- Job: brace two cross members of a saw frame to the floor at mid-length, so that the saw heads they carry do not bounce. Spindles turn at 42 Hz and motors at 47 Hz.
- Datum: floor under the machine's middle; x right, y rearward, z up.
- Cross members: flat faces toward each other at y ±128, z 235 to 310.
- Feet: two plates, tops at z 8, covering y 37 to 100 and y -37 to -100, and x -59 to 4. Each has a floor anchor at x -32, which must stay accessible.
- Room: blade shrouds come within 66 of the middle on both sides; a carriage latch passes overhead at z 368.
- Load: 2,800 N down, should the corner feet settle. A machine of 220 kg with a workpiece of 30 kg weighs 2,450 N; the rest is reserve.
- Dry, abrasive dust falls on it. One per machine, 30 machines a year.

Stiffness between cross members and floor is what counts here, and a flat plate loaded in its own plane gives it with one cut part. I laser-cut it from 8 mm S235 and weld it to both members and both feet.

It fills the 256 between the members and meets each over a height of 70. From there the sides run straight down to the outer edges of the feet. Between the feet an arch, 74 wide and 142 high with 20 radii, takes out 0.65 kg and leaves a leg 63 wide over each foot.

The two legs have 2 x 63 x 8 = 1,008 mm². Under 2,800 N that is 2.8 MPa, and the web shortens by about 0.004 mm. Buckling would need over 100 kN.

At 8 thick, the plate stands along one edge of the feet and leaves the anchors 28 from its face. The frame's frequency still has to be tested with all feet shimmed and anchored.

CAD program (OpenSCAD, mm):

```openscad
// Centre web.

$fn = 96;

FRAME_TOP = 310;
CHANNEL_H = 75;
CHANNEL_T = 5;
CROSS_Y = 128;
LEG_W = 63;
FOOT_T = 8;
// it braces both cross members to the floor, so that the heads cannot bounce at spindle speed
WEB_W = 200;
WEB_T = 8;
WEB_ARCH = 150;
WEB_R = 20;

eps = 0.01;


// The corners of a symmetric outline, from those of its right half.
function both_sides(half) =
    concat(half, [for (i = [len(half) - 1 : -1 : 0]) [-half[i][0], half[i][1]]]);


// The opening between the legs, rounded at its top corners.
module arch() {
    inner = WEB_W / 2 - LEG_W;
    hull() {
        for (side = [-1, 1])
            translate([side * (inner - WEB_R), WEB_ARCH - WEB_R])
                circle(r = WEB_R);
        translate([-inner, FOOT_T - eps])
            square([2 * inner, eps]);
    }
}


// Between the webs of the cross members, on two feet.
// Drawn lying flat from the brief's origin: x here is the brief's y, y its z, and z its x.
module centre_web() {
    linear_extrude(height = WEB_T, center = true)
        difference() {
            polygon(both_sides([
                [WEB_W / 2, FOOT_T],
                [CROSS_Y, FRAME_TOP - CHANNEL_H],
                [CROSS_Y, FRAME_TOP - CHANNEL_T]
            ]));
            arch();
        }
}


centre_web();
```
